When a thrown robot lands on its back, its 277 g battery pack pulls away from the hatch it stands on with about 650 N, and this part has to hold it there. The pack is 55.6 mm (x) by 69 mm (y) by 37.4 mm high with R9.2 edges along y; from the pack's centre and the hatch's inner face, its underside is at z 4, M2.5 screws come up through the hatch at x ±13, y ±40.5, and a socket 14 mm wide stands 10 mm out of the −y end between z 7 and 19, with a plug entering from above. Hatch, pack and holder pass together through an opening of 59 x 90 mm; 200 a year.

The load runs from the pack's top down to four screws, so the part is a cage with stiff end frames. Powder-printed PA12 suits its undercuts and windows without a tool.

Two posts at each end, 8 mm wide, stand over the screws. Their feet reach y ±44.3 to surround the melted-in M2.5 inserts and slope in to a 3 mm wall at the top. 

A roof strip, 3 mm thick and 34 mm wide, reaches 7.8 mm inward from each end wall. With 325 N at its middle, 5.4 mm inside the wall's own middle, the top of the wall bends at up to 325 x 5.4 / 51 = 34 MPa and carries another 3 in tension, against about 48 for the material.

Elsewhere the skin is 1.2 mm, because the opening leaves only 0.2 mm a side; only the middle hoop's roof is 3 mm thick where it lies in line with the posts. Large windows cut it into hoops and save mass. The end walls have a slot 16 mm wide, open at the bottom, so the holder drops over the pack's socket. Play at the pack's sides and ends is 0.3 mm; its top touches the roof.

CAD program (build123d, mm):

```python
"""Battery holder. A cage whose two end frames carry the pack in a landing on the back, each by two posts straight over the screws.
Drawn in the hull's place: the pack's centre is at x 28.5, y 0, and the hatch's inner face at z -29."""

from build123d import *

SIDES = (-1, 1)
INSERT_D, INSERT_L = 3.5, 4  # M2.5 heat-set insert
DECK = -26.5
OPENING = (-1, 58, -45, 45)
BATTERY_X = (OPENING[0] + OPENING[1]) / 2
HATCH_TOP = -29
PACK = (55.6, 69, 37.4)
PACK_R = 9.2
PAD_T = 2
HOLDER_WALL, HOLDER_END, HOLDER_PLAY, HOLDER_POST, HOLDER_TOE = 1.2, 3, 0.3, 8, 44.3
LEDGE_TOP = -27
HOLDER_SCREWS = [(BATTERY_X + t * 13, s * 40.5) for s in SIDES for t in SIDES]
UP = (Align.CENTER, Align.CENTER, Align.MIN)
CUT = Mode.SUBTRACT


def at_x(x):
    return Plane.YZ.offset(x)


def at_y(y):
    """Its normal is -y."""
    return Plane.XZ.offset(-y)


def at_z(z):
    return Plane.XY.offset(z)


def grown(rect, by):
    return rect[0] - by, rect[1] + by, rect[2] - by, rect[3] + by


def about(centre, size):
    return centre[0] - size[0] / 2, centre[0] + size[0] / 2, centre[1] - size[1] / 2, centre[1] + size[1] / 2


def both_sides(y0, y1, z0, z1):
    return [(-y1, -y0, z0, z1), (y0, y1, z0, z1)]


def rects(plane, spans, r=0, less=(), less_d=0):
    """Rectangles with corners of radius r, less round holes."""
    with BuildSketch(plane) as sketch:
        for u0, u1, v0, v1 in spans:
            with Locations(((u0 + u1) / 2, (v0 + v1) / 2)):
                RectangleRounded(u1 - u0, v1 - v0, r) if r else Rectangle(u1 - u0, v1 - v0)
        if less:
            with Locations(*[p[:2] for p in less]):
                Circle(less_d / 2, mode=CUT)
    return sketch.sketch


def outline(plane, points, rounds=None):
    """A polygon; rounds gives the radius of single corners, by their index."""
    with BuildSketch(plane) as sketch:
        Polygon(*points, align=None)
        for k, r in (rounds or {}).items():
            fillet(sketch.vertices().sort_by_distance(points[k])[0], r)
    return sketch.sketch


def drill(spots, way, d, depth):
    with Locations(*[Plane(spot, z_dir=way) for spot in spots]):
        Cylinder(d / 2, depth, align=UP, mode=CUT)


def on_z(z, points):
    return [(p[0], p[1], z) for p in points]


PACK_Z = LEDGE_TOP + PAD_T
HOLDER_ROOM, HOLDER_WINDOW = grown(about((BATTERY_X, 0), PACK[:2]), HOLDER_PLAY), (6, 27)

roof, skin = PACK_Z + PACK[2], grown(HOLDER_ROOM, HOLDER_WALL)
top, end = roof + HOLDER_END, HOLDER_ROOM[3] + HOLDER_END
xs = sorted({x for x, _ in HOLDER_SCREWS})
frame = xs[0] - HOLDER_POST / 2, xs[1] + HOLDER_POST / 2
arch = lambda span, z, r: outline(at_y(0), [(span[0], HATCH_TOP), (span[1], HATCH_TOP), (span[1], z), (span[0], z)], {2: r, 3: r})
with BuildPart() as holder:
    extrude(arch(skin, roof + HOLDER_WALL, PACK_R + HOLDER_WALL), amount=skin[3], both=True)
    extrude(rects(at_z(HATCH_TOP), [(*frame, *span[:2]) for span in both_sides(HOLDER_WINDOW[1], end, 0, 0)]), amount=top - HATCH_TOP)
    for x in xs:
        post = [(s * y, z) for s in SIDES for y, z in ((HOLDER_TOE, HATCH_TOP), (HOLDER_TOE, HATCH_TOP + 2 * INSERT_L), (end, top))[::s]]
        extrude(outline(at_x(x), post), amount=HOLDER_POST / 2, both=True)
    extrude(arch(HOLDER_ROOM, roof, PACK_R), amount=HOLDER_ROOM[3], both=True, mode=CUT)
    extrude(rects(at_x(BATTERY_X), both_sides(*HOLDER_WINDOW, DECK + 4, roof + 5), 3), amount=PACK[0], both=True, mode=CUT)
    extrude(rects(at_y(0), [(xs[0] + HOLDER_POST / 2 + 1, xs[1] - HOLDER_POST / 2 - 1, HATCH_TOP - 5, roof - 8)], 5), amount=PACK[1], both=True, mode=CUT)  # the pack's socket passes here
    drill(on_z(HATCH_TOP, HOLDER_SCREWS), (0, 0, 1), INSERT_D, INSERT_L + 1.5)

result = holder.part
```
